Twenty-one buttons, 13 mm across, pass through this cover on an accordion's keyboard. Measured outward from the case's outer edge and along from mid-height, eleven stand at 46 mm and ten at 28.5 mm, both rows centred and at 19.5 mm pitch. As they are pressed they drift up to 0.9 mm outward. The cover lies on a wooden housing that ends at 59 mm, between case ends 262 mm apart; 2.5 mm countersunk screws enter the housing at 8 mm (±123 along) and at 54 mm (±123 and ±48.75). The housing is open under the buttons: it carries the cover only beyond ±111 mm along and, between these, outward of 50 mm, or of 54 mm behind the outer buttons. A 1 mm grille stands on the cover's front face at the case edge, with tabs 10 mm wide and 2 mm long at 0 and ±80, and needs support there. Fingers brush the surface constantly; 300 are made yearly.

The plate must stay flat with 21 large holes in it, and fingers slide over it. Painted 5052 aluminium, 2 mm thick, is light and takes a flush countersink. It is cut by laser, and the six screw holes are then countersunk to 5 mm. The laser leaves sharp edges on the outline and the button holes, which fingers would meet; these are broken by 0.3 mm on the front before the plate is painted.

The button holes are 15 mm. Each is centred 0.4 mm outward of its button at rest, near the middle of the drift, so the gap stays at 0.5 mm or more through the stroke. A hole centred on the resting button would leave only 0.1 mm at the bottom. The webs between neighbours in a row are 4.5 mm, and 3.9 mm at the front face, between the broken edges.

The plate is 261.2 mm long and reaches from 3 mm inside the case edge to 58 mm outside. The inner strip supports the grille, whose tabs drop into three slots of 10.8 × 2 mm.

CAD program (CadQuery, mm):

```python
"""Face plate.

X runs along it from mid-height. Y runs outward, with the case's outer edge at y = 253 (TREBLE_END).
z = 0 lies on the housing, and +Z faces the front.
"""

import cadquery as cq

HEIGHT = 280
BASS_W, TREBLE_W, FRAME_W, JOINT = 48, 50, 39.5, 2
WALL = 9
PLAY = 0.4  # on each side of a piece that drops into its place
FOLDS = 16
FOLD_PITCH = 4.25
PLEAT_W = 4
BASS_FRAME = BASS_W + JOINT
FOLDS_FROM = BASS_FRAME + FRAME_W
FOLDS_TO = FOLDS_FROM + FOLDS * FOLD_PITCH + PLEAT_W
TREBLE_FRAME = FOLDS_TO + FRAME_W
TREBLE_CASE = TREBLE_FRAME + JOINT
TREBLE_END = TREBLE_CASE + TREBLE_W
INSIDE_H = HEIGHT - 2 * WALL
KEYBOARD_H = INSIDE_H - 2 * PLAY
BUTTON_HOLE = 15
BUTTON_DRIFT = 0.4  # a hole lies at the middle of its button's arc
PITCH, OUTER_X, INNER_X, OUTER_KEYS, INNER_KEYS = 19.5, 299, 281.5, 11, 10
FACE_T = 2
EDGE_BREAK = 0.3  # on the front of the outline and the button holes, where fingers brush
FACE_TO = 311
FACE_FROM, GRILLE_TAB, GRILLE_TABS = TREBLE_END - 3, 10, (-80, 0, 80)  # the plate carries the grille's rear edge
FACE_SCREWS = [(x, s * z) for x, z in ((261, 123), (307, 123), (307, 2.5 * PITCH)) for s in (1, -1)]
FACE_SCREW_D = 2.5


def row(count, pitch):
    return [(i - (count - 1) / 2) * pitch for i in range(count)]


TREBLE_BUTTONS = [(x, z) for x, n in ((OUTER_X, OUTER_KEYS), (INNER_X, INNER_KEYS)) for z in row(n, PITCH)]

plate = (
    cq.Workplane("XY", origin=(0, FACE_FROM, 0))
    .box(KEYBOARD_H, FACE_TO - FACE_FROM, FACE_T, centered=(True, False, False))
    .edges("|Z")
    .fillet(1)
    .faces(">Z")
    .edges()
    .chamfer(EDGE_BREAK)
)
plate = (
    plate.faces(">Z")
    .workplane(origin=(0, 0, 0))
    .pushPoints([(z, TREBLE_END + FACE_T / 2) for z in GRILLE_TABS])
    .rect(GRILLE_TAB + 2 * PLAY, FACE_T)
    .cutThruAll()
)
plate = (
    plate.faces(">Z")
    .workplane(origin=(0, 0, 0))
    .pushPoints([(z, x + BUTTON_DRIFT) for x, z in TREBLE_BUTTONS])
    .cskHole(BUTTON_HOLE, BUTTON_HOLE + 2 * EDGE_BREAK, 90)
)
plate = (
    plate.faces(">Z")
    .workplane(origin=(0, 0, 0))
    .pushPoints([(z, x) for x, z in FACE_SCREWS])
    .cskHole(FACE_SCREW_D + 0.2, 2 * FACE_SCREW_D, 90)
)

result = plate
```
